Background: the waist belt of a wearable chair is tightened through a buckle that grips the webbing. What is left over folds back along the outside of the belt and would flap about.

Requirements:
- Hold the end of that tail flat on the belt, wherever it comes to lie, and release by hand for refitting.
- Belt and tail are the same webbing, 38 mm wide and 1.5 mm thick, with a loop face on the outside of the belt.
- The tail's end lies across the wearer's back, where the belt is straight for about 180 mm.
- The buckle takes the belt's pull; here allow 10 N from snagging.
- Nothing may stand out past the webbing's edges.
- Sewn to the tail. 30,000 a year.

Since the belt has a loop face, a patch of hook tape under the tail is enough. It is cut to length from a roll 38 mm wide, so its edges are flush with the webbing and there is no waste at the sides.

The patch is 80 mm long and 1 mm thick. All of it lies under the tail, starting at the tail's end, so that no loose lip is left to catch. Its 3,040 mm² of hooks see about 0.003 N/mm² from a 10 N snag along the belt. A snag that lifts the end is harder on it: the patch then peels along one 38 mm edge, which sees 0.26 N/mm, and ordinary hook tape may open at that. So the tape must hold at least 0.3 N/mm in peel on this webbing; that is about 11 N over the width, which a hand still opens easily.

Both ends are cut square. They are covered by the tail, so rounding them would add a cut and bring nothing.

The part in FreeCAD (millimetres):

```python
"""Belt hook patch."""

import FreeCAD as App
import Part
from FreeCAD import Vector

BELT_W, BELT_T = 38, 1.5
LAYER = 0.05  # between two layers that are sewn or hooked together
HOOK_T, TAB_L = 1, 80  # the hook tabs: thickness, length
BELT_CORNER = (6, 91.5, 6)  # arc of its left half: centre, radius


def hooked(thickness):
    """From the middle of a strap to the middle of a hook tab that lies on it."""
    return (thickness + HOOK_T) / 2 + LAYER


def belt_patch_path():
    """Under the end of the belt's fold"""
    return [Vector(-hooked(BELT_T), y - BELT_CORNER[1], 0) for y in (0, TAB_L)]


start, end = belt_patch_path()
result = Part.makeBox(HOOK_T, end.y - start.y, BELT_W, start - Vector(HOOK_T / 2, 0, BELT_W / 2))
Part.show(result)
```
